A robot's electronics sit in an open-topped tray on its back. This part closes the top. Volunteers must see the fuse and the plugs without opening it, and get it off quickly with a hex key.

- Tray walls: two, each 3 mm thick (2.8 to 3.2) and 150 mm long, with outer faces 136 mm apart.
- Each wall's top edge has two tabs, 20 mm long and 2.7 mm high, centred 45 mm either side of mid-length.
- A 4-40 screw goes down through the middle of each tab, with a 7.1 mm washer under its head.
- Wires lie close under the part, but they give way.
- A hand may press on the middle with 20 N.
- Five a year, used indoors.

Seeing the fuse calls for a clear part, and the tabs suit a flat one, so it is clear 3 mm acrylic, cut on the laser.

Four slots of 20.3 x 3.3 mm drop over the wall tabs and locate the cover. The screws pass through the same slots, so four screws free it and no other holes are needed.

It measures 144 x 150 mm, 4 mm past each wall. The rim gives the 7.1 mm washers plate to bear on outside the slots, and fingers an edge to lift. The corners have a 4 mm radius.

A 20 N push in the middle of the 133 mm span gives 20 x 133 / 4 = 665 N mm. Over the full length that is 665 / (150 x 3²/6) = 3 MPa, with about 1 mm of sag at a stiffness of 3,000 MPa. The wires below can take that, so the plate needs no ribs.

CAD program (build123d, mm):

```python
"""Pack cover. It lifts off after four screws, for the fuse, the plugs and the boards."""

from collections import namedtuple
from build123d import *

T, T_TOL = 3.0, 0.2  # acrylic sheet; each sheet is gauged, and only 2.8 to 3.2 is cut
SLOT_PLAY = T_TOL + 0.1
SLOT = T + SLOT_PLAY
TAB = 20
NUT_IN = 4
PACK_W, PACK_L, COVER_RIM = 130, 150, 4
PACK_COVER = 87
PACK_TAB_Y = 45
Tab = namedtuple("Tab", "x y angle width off nut", defaults=(TAB, 0, NUT_IN))
COVER_TABS = [Tab(y, PACK_COVER - T / 2, 90) for y in (-PACK_TAB_Y, PACK_TAB_Y)]


def slots(points, angle=0, tab=TAB):
    with Locations(*points):
        Rectangle(tab + SLOT_PLAY, SLOT, rotation=angle, mode=Mode.SUBTRACT)


with BuildPart() as plate:
    with BuildSketch():
        RectangleRounded(PACK_W + 2 * (T + COVER_RIM), PACK_L, 4)
        slots([(s * (PACK_W + T) / 2, t.x) for s in (1, -1) for t in COVER_TABS], 90)
    extrude(amount=T)

result = plate.part
```
